A blower's plastic fan wheel has to sit on a motor rotor that gets about 80 K warmer than the room. Plastic alone would grow loose, so a liner goes between them.

- Rotor seat: turned aluminium over a steel core, 92.00 mm across and 30 mm long, with a shoulder at its left end (z = 0). The liner is pushed on from the right.
- Wheel: glass-filled PP, moulded round the liner. Its hub runs from z = 0 to 34 and needs at least 2 mm of plastic over each end of the liner. The hub may be 98 mm across, including 2 mm of plastic outside.
- Torque 0.5 Nm, cold and hot, with no creep over the years.
- Needed: 100,000 a year.

Steel doesn't creep, and it grows no more than the rotor does, so a press fit stays tight when hot. I part the ring from drawn S355 tube, bore it, and knurl the outside for the plastic to grip.

It is 30 mm long, which leaves 2 mm at each end for the hub to lap over. The outside is 94 mm and the bore 91.92 mm, so the wall is about 1 mm and the interference 0.08 mm.

Even if the rotor didn't give at all, the hoop stress when cold would be 210,000 x 0.08/92 = 183 MPa, about half the yield. The pressure is then about 183 x 1.04/46 = 4 MPa over 27 mm of seat. With friction of 0.1, that holds more than 100 Nm, far above the 0.5 Nm needed.

At the left end the bore opens by 0.15 mm a side over 1 mm, so the ring starts square on the rotor.

The model, in CadQuery:

```python
"""Hub ring. The wheel is moulded onto its knurl and round both its ends.

The rotor's shoulder, z = 0 in the brief, is at z = -20 here.
"""

import cadquery as cq

HUB = (-20, 14)
HUB_RING = (HUB[0] + 2, HUB[1] - 2)
HUB_RING_R = 47
ROTOR_R = 46
RING_PRESS = 0.08


def turned(*points):
    """A section of (r, z) points, revolved about z."""
    return cq.Workplane("XZ").polyline(points).close().revolve(360, (0, 0), (0, 1))


bore, (start, end) = ROTOR_R - RING_PRESS / 2, HUB_RING

result = turned((bore + 0.15, start), (HUB_RING_R, start), (HUB_RING_R, end), (bore, end), (bore, start + 1))
```
